This is the body of a small drill press vise. Heights are from the table, distances back from the fixed gripping face.

- Table: M10 bolts in rows 100 mm apart, with 20 mm of shift.
- Fixed jaw plate: 75 x 16.5 x 3.8 mm, top at 42. Two M5 screws, 41 mm apart at height 33.75, reach 6.5 mm into the body.
- Sliding jaw: rests at height 23. Its back travels from 19.8 to 99.8. Its tongue, 29.92 mm wide, reaches down to 14. A keeper under it, 41 mm wide, must hold it down with 0.2 mm play; screw heads reach down to 5.75.
- Lead screw: Tr12 x 3, axis at 29.5. Thread lies 26 to 119 back when closed, 106 to 199 when open.
- Handle: hangs from 127 back when closed.
- Loads: 3 kN clamping, 1.5 kN drill thrust.
- 25 mm drills and chips pass through.
- 20,000 a year; metric taps only.

One grey iron sand casting takes the clamping force from fixed jaw to nut without a joint, and 20,000 a year pays for the pattern. A 30 mm window lets the drill and chips through and guides the tongue. The ways beside it are milled to 23 mm above and 14.2 mm below, which leaves the keeper its 0.2 mm.

The nut thread is cut directly in a 20 mm boss. With no trapezoidal tap, it is single-pointed. When the jaw is fully open, 12.4 mm stay engaged, at about 16 MPa. The boss stands on solid iron, because the cored hollow ends with the window.

A 60 mm wide buttress backs the fixed jaw and thickens the iron behind its blind M5 holes. Four slots, 12 x 51 mm, are cast open for the bolts, with a rib between them on each side. Walls have 1.5 degrees of draft, and milled faces carry about 2 to 2.5 mm of stock. The sole is cut first as the datum.

The model, in build123d:

```python
"""Base."""

from math import cos, radians, sin, tan
from build123d import *
from build123d.topology import topo_explore_connected_faces

JAW_W, JAW_TOP, STROKE = 75, 42, 80
AXIS_Z = 29.5
DRAFT = 1.5
LEAN = tan(radians(DRAFT))
BASE_STOCK = 2.5
PLATE_T, PLATE_H = 3.8, 16.5
LEDGE_Z, PLATE_HOLE_Z = JAW_TOP - PLATE_H, JAW_TOP - PLATE_H / 2
PLATE_HOLE_Y = (-20.5, 20.5)
M5 = 5
M5_PITCH = 0.8
PLATE_TAP = (M5, M5_PITCH, 9, 10.3)
DRILL_POINT, LEAD_IN = 140, 0.4
PAD_T = 14
HUB_T = 16
SOCKET_DEPTH = 12
BASE_L, BASE_W, BASE_R, FLANGE_T = 141, 122, 7, 8
BASE_END = -120
BASE_X = BASE_END + BASE_L / 2
SLOT_L, SLOT_W, SLOT_SPAN_X, SLOT_SPAN_Y = 51, 12, 69, 100  # cast for M10 table bolts, ISO 273 coarse
DECK_W, DECK_Z = 68.5, 22.5
WAY_Z, WAY_TO, WAY_RAMP = 23, -5, 25
WAY_FROM = -95
HEEL_X = -STROKE - PLATE_T - PAD_T - 0.5  # the ways are milled clear to here
BOSS_L, BOSS_R, BOSS_TOP, BOSS_SLOPE = 20, 12, 41.5, 15
BOSS_FACE = BASE_END + BOSS_L
FIXED_FRONT, FIXED_BACK, BUTTRESS_W, BUTTRESS_Z = 2, 17, 60, 36.5
RIB_T, RIB_Z = 8, 20
BOSS_BLEND_R, BLEND_R, ROOT_R, CORNER_R, EDGE_R = 4, 3.5, 3, 1.5, 1
WINDOW_W, WINDOW_R = 30, 4.5
WINDOW_FROM, WINDOW_TO = -STROKE - PLATE_T - HUB_T, PLATE_T
RUN_OUT = 2  # the window's round corners stand out by this at the boss, so that the whole tongue gets in
RUNNER_Z = 14.2
RUNNER_W, RUNNER_R = 45, 6.5
CHUTE_FROM, CHUTE_TO, CHUTE_W, CHUTE_R, CHUTE_Z = -96, -17, 70, 14, 10  # the hollow flares at 45 degrees, clear of the window's corners
RELIEF_W, RELIEF_H = 49, 1.5
LEAD = 3
LEAD_ANGLE = 30
ROOT_W = 1.02
NUT_CORE, NUT_ROOT = 9.2, 12.5
NUT_MOUTH, NUT_MOUTH_ANGLE = 12.6, 120
NUT_END = BASE_END + (AXIS_Z + BASE_STOCK) * LEAN
THREAD_FROM = 18
TIP_X = SOCKET_DEPTH - HUB_T
OPENING = 75
SCREW_TURN = 22.5
JAW_AT = Pos(X=-OPENING - PLATE_T)
SCREW_AT = JAW_AT * Pos(TIP_X, 0, AXIS_Z) * Rot(X=SCREW_TURN) * Rot(Y=90) * Rot(Z=90)
FOOT = (Align.CENTER, Align.MIN)


def drafted(x0, x1, width, radius, z0, z1, draft=DRAFT):
    """A block with round corners that has the given outline at z0 and narrows toward z1."""
    with BuildPart(mode=Mode.PRIVATE) as block:
        with BuildSketch(Plane.XY.offset(z0)):
            with Locations(((x0 + x1) / 2, 0)):
                RectangleRounded(x1 - x0, width, radius)
        extrude(amount=abs(z1 - z0), dir=(0, 0, 1 if z1 > z0 else -1), taper=draft)
    return block.part


def corners(part, inside):
    """The sharp inside, or outside, edges of a part."""
    found = []
    for edge in part.edges():
        faces = [Face(f) for f in topo_explore_connected_faces(edge, part)]
        if len(faces) == 2:
            a, b = (f.normal_at(edge @ 0.5) for f in faces)
            if a.dot(b) < 0.99 and part.is_inside(edge @ 0.5 + (a - b) * 0.05) == inside:
                found.append(edge)
    return found


def base_hollow():
    """The cored room under the ways, and the shallow relief between the two feet."""
    with BuildPart(mode=Mode.PRIVATE) as hollow:
        add(drafted(WINDOW_FROM - 1, WINDOW_TO + 1, RUNNER_W + 2, RUNNER_R + 1, -BASE_STOCK, RUNNER_Z - BASE_STOCK))
        fillet(hollow.edges().group_by(Axis.Z)[-1], ROOT_R)
        add(drafted(CHUTE_FROM, CHUTE_TO, CHUTE_W, CHUTE_R, -BASE_STOCK, CHUTE_Z, draft=45))
        add(drafted(BASE_END - 10, BASE_END + BASE_L + 10, RELIEF_W, EDGE_R, -BASE_STOCK, RELIEF_H))
    return hollow.part


def base_casting():
    """The base as it leaves the sand, with stock on sole, runners, ways, window and fixed jaw."""
    sole, top, spread = -BASE_STOCK, JAW_TOP + BASE_STOCK, JAW_TOP * LEAN
    start, end = BASE_END - 8, BASE_END + BASE_L + 8
    with BuildPart() as casting:
        # flanges and deck
        with BuildSketch(Plane.YZ.offset(start)) as section:
            Trapezoid(DECK_W + 2 * DECK_Z * LEAN, DECK_Z, 90 - DRAFT, align=FOOT)
            with Locations((0, sole)):
                Rectangle(BASE_W + 10, FLANGE_T - sole, align=FOOT)
            fillet(section.vertices().group_by(Axis.Y)[-1], EDGE_R)
            fillet(section.vertices().group_by(Axis.Y)[1].sort_by(Axis.X)[1:3], BLEND_R)
        extrude(amount=end - start)
        with Locations((FIXED_BACK - CORNER_R * 2, 0, FLANGE_T)):
            Box(BASE_L, BASE_W, DECK_Z, align=(Align.MIN, Align.CENTER, Align.MIN), mode=Mode.SUBTRACT)
        # fixed jaw and its buttress
        add(drafted(FIXED_FRONT - spread, FIXED_BACK + spread, JAW_W + 2 * spread, CORNER_R + spread, 0, top))
        fillet(corners(casting.part, inside=True), ROOT_R)
        with BuildSketch(Plane.YZ.offset(end)) as section:
            Trapezoid(BUTTRESS_W + 2 * BUTTRESS_Z * LEAN, BUTTRESS_Z, 90 - DRAFT, align=FOOT)
            fillet(section.vertices().group_by(Axis.Y)[-1], CORNER_R)
        extrude(amount=PLATE_T - end)
        fillet(corners(casting.part, inside=True), CORNER_R)
        # a round-backed rib between the slots on each side
        with BuildPart(mode=Mode.PRIVATE) as rib:
            with BuildSketch(Plane((BASE_X, DECK_W / 2, RIB_Z), x_dir=(1, 0, 0), z_dir=(0, 1, -1))):
                SlotOverall(RIB_Z, RIB_T, rotation=90, align=(Align.MIN, Align.CENTER))
            extrude(amount=RIB_Z * 1.2, both=True)
            with Locations((BASE_X, DECK_W / 2 - 1, 0)):
                Box(RIB_Z, RIB_Z, DECK_Z, align=(Align.CENTER, Align.MIN, Align.MIN), mode=Mode.INTERSECT)
        add([rib.part, rib.part.mirror(Plane.XZ)])
        fillet(corners(casting.part, inside=True), ROOT_R)
        # screw boss
        with BuildPart(mode=Mode.PRIVATE) as boss:
            with BuildSketch(Plane.YZ.offset(start)):
                slope = radians(BOSS_SLOPE)
                flank = BOSS_TOP - BOSS_R * (1 - sin(slope)) - FLANGE_T
                with Locations((0, FLANGE_T)):
                    Trapezoid(2 * (BOSS_R * cos(slope) + flank * tan(slope)), flank, 90 - BOSS_SLOPE, align=FOOT)
                with Locations((0, BOSS_TOP - BOSS_R)):
                    Circle(BOSS_R)
            extrude(amount=2 * BOSS_L)
            split(bisect_by=Plane((BOSS_FACE, 0, DECK_Z), z_dir=(1, 0, LEAN)), keep=Keep.BOTTOM)
            fillet(boss.faces().sort_by(Axis.X)[-1].edges().sort_by(Axis.Z)[1:], EDGE_R)
        add(boss.part)
        fillet(corners(casting.part, inside=True), BOSS_BLEND_R)
        # outline, with a rounded rim
        add(drafted(BASE_END, BASE_END + BASE_L, BASE_W, BASE_R, sole, top + 1), mode=Mode.INTERSECT)
        edges = [(edge, edge.center()) for edge in corners(casting.part, inside=False)]
        fillet([edge for edge, at in edges if at.Z > 0 and (at.X < BOSS_FACE or at.X > FIXED_BACK + spread or abs(at.Y) > SLOT_SPAN_Y / 2)], EDGE_R)
        # bolt slots
        with BuildSketch(Plane.XY.offset(sole)):
            with Locations((BASE_X, 0)), GridLocations(SLOT_SPAN_X, SLOT_SPAN_Y, 2, 2):
                SlotOverall(SLOT_L, SLOT_W)
        extrude(amount=FLANGE_T - sole + 1, taper=-DRAFT, mode=Mode.SUBTRACT)
        fillet(casting.edges(Select.LAST).filter_by_position(Axis.Z, FLANGE_T - 0.1, FLANGE_T + 0.1), EDGE_R)
        # raised ways with ramped ends, and the window between them
        with BuildSketch(Plane.XZ):
            with Locations(((WAY_FROM + WAY_TO) / 2, WAY_Z - 2)):
                Trapezoid(WAY_TO - WAY_FROM + 4 / tan(radians(WAY_RAMP)), BASE_STOCK + 2, WAY_RAMP, align=FOOT)
        ways = extrude(amount=BASE_W / 2, both=True, mode=Mode.PRIVATE)
        add(ways & drafted(start, end, DECK_W + 2 * DECK_Z * LEAN, EDGE_R * 2, 0, top))
        window = drafted(WINDOW_FROM + BASE_STOCK, WINDOW_TO - BASE_STOCK - 1, WINDOW_W - 2 * BASE_STOCK + 1, WINDOW_R, WAY_Z + BASE_STOCK, sole)
        add(window, mode=Mode.SUBTRACT)
        add(base_hollow(), mode=Mode.SUBTRACT)
    return casting.part


def tapped(d, pitch, tap_depth, drill_depth):
    """A tapped hole from z = 0 downward, with a chamfered mouth and the drill's point."""
    core = (d - pitch) / 2
    with BuildPart(mode=Mode.PRIVATE) as hole:
        with BuildSketch(Plane.XZ):
            Polygon((0, 0), (0, -drill_depth - core / tan(radians(DRILL_POINT / 2))), (core, -drill_depth), (core, -tap_depth),
                    (d / 2, -tap_depth), (d / 2, -LEAD_IN), (d / 2 + LEAD_IN, 0), align=None)
        revolve(axis=Axis.Z)
    return hole.part


def thread_groove(root, mouth):
    """One turn of a trapezoidal groove about Z, from its root diameter to just past the diameter of its mouth."""
    depth = (mouth - root) / 2 * 1.1
    flare = abs(depth) * tan(radians(LEAD_ANGLE / 2))
    with BuildPart(mode=Mode.PRIVATE) as turn:
        with BuildLine() as path:
            Helix(LEAD, LEAD, root / 2)
        with BuildSketch(Plane.XZ):
            with Locations((root / 2, 0)):
                Polygon((0, -ROOT_W / 2), (depth, -ROOT_W / 2 - flare), (depth, ROOT_W / 2 + flare), (0, ROOT_W / 2), align=None)
        sweep(path=path.line, is_frenet=True)
    return turn.part.rotate(Axis.Z, 45)


tapped_hole, turn = tapped(*PLATE_TAP), thread_groove(NUT_ROOT, NUT_CORE)
with BuildPart() as base:
    add(base_casting())
    # sole, jaw top, ways, and the seat of the jaw plate
    split(bisect_by=Plane.XY)
    split(bisect_by=Plane.XY.offset(JAW_TOP), keep=Keep.BOTTOM)
    with BuildSketch(Plane.XZ):
        Polygon((HEEL_X, WAY_Z), (0, WAY_Z), (0, LEDGE_Z), (PLATE_T, LEDGE_Z), (PLATE_T, JAW_TOP), (HEEL_X, JAW_TOP), align=None)
    extrude(amount=BASE_W / 2, both=True, mode=Mode.SUBTRACT)
    # window that guides the tongue
    with BuildSketch():
        with Locations(((WINDOW_FROM + WINDOW_TO) / 2, 0)):
            RectangleRounded(WINDOW_TO - WINDOW_FROM, WINDOW_W, WINDOW_R)
        with Locations((WINDOW_FROM + WINDOW_R, 0)):
            SlotOverall(WINDOW_W + 2 * RUN_OUT, 2 * WINDOW_R, rotation=90)
    extrude(amount=JAW_TOP, mode=Mode.SUBTRACT)
    # runners for the keeper
    with BuildSketch():
        with Locations(((WINDOW_FROM + WINDOW_TO) / 2, 0)):
            RectangleRounded(WINDOW_TO - WINDOW_FROM, RUNNER_W, RUNNER_R)
    extrude(amount=RUNNER_Z, mode=Mode.SUBTRACT)
    # nut thread in the boss, ISO 2904 Tr12 x 3, in step with the lead screw
    core, mouth, cone = NUT_CORE / 2, NUT_MOUTH / 2, tan(radians(NUT_MOUTH_ANGLE / 2))
    with BuildSketch(Plane.XY.offset(AXIS_Z)):
        Polygon((BASE_END, 0), (WINDOW_FROM, 0), (WINDOW_FROM, core), (NUT_END + (mouth - core) / cone, core), (BASE_END, mouth + (NUT_END - BASE_END) * cone), align=None)
    revolve(axis=Axis((0, 0, AXIS_Z), (1, 0, 0)), mode=Mode.SUBTRACT)
    first = (SCREW_AT.position.X - THREAD_FROM - BOSS_FACE) // LEAD
    for k in range(BOSS_L // LEAD + 3):
        add(SCREW_AT * Pos(Z=-THREAD_FROM - (first + k + 0.5) * LEAD) * turn, mode=Mode.SUBTRACT)
    with Locations(*[Location((PLATE_T, y, PLATE_HOLE_Z), (0, -90, 0)) for y in PLATE_HOLE_Y]):
        add(tapped_hole, mode=Mode.SUBTRACT)

result = base.part
```
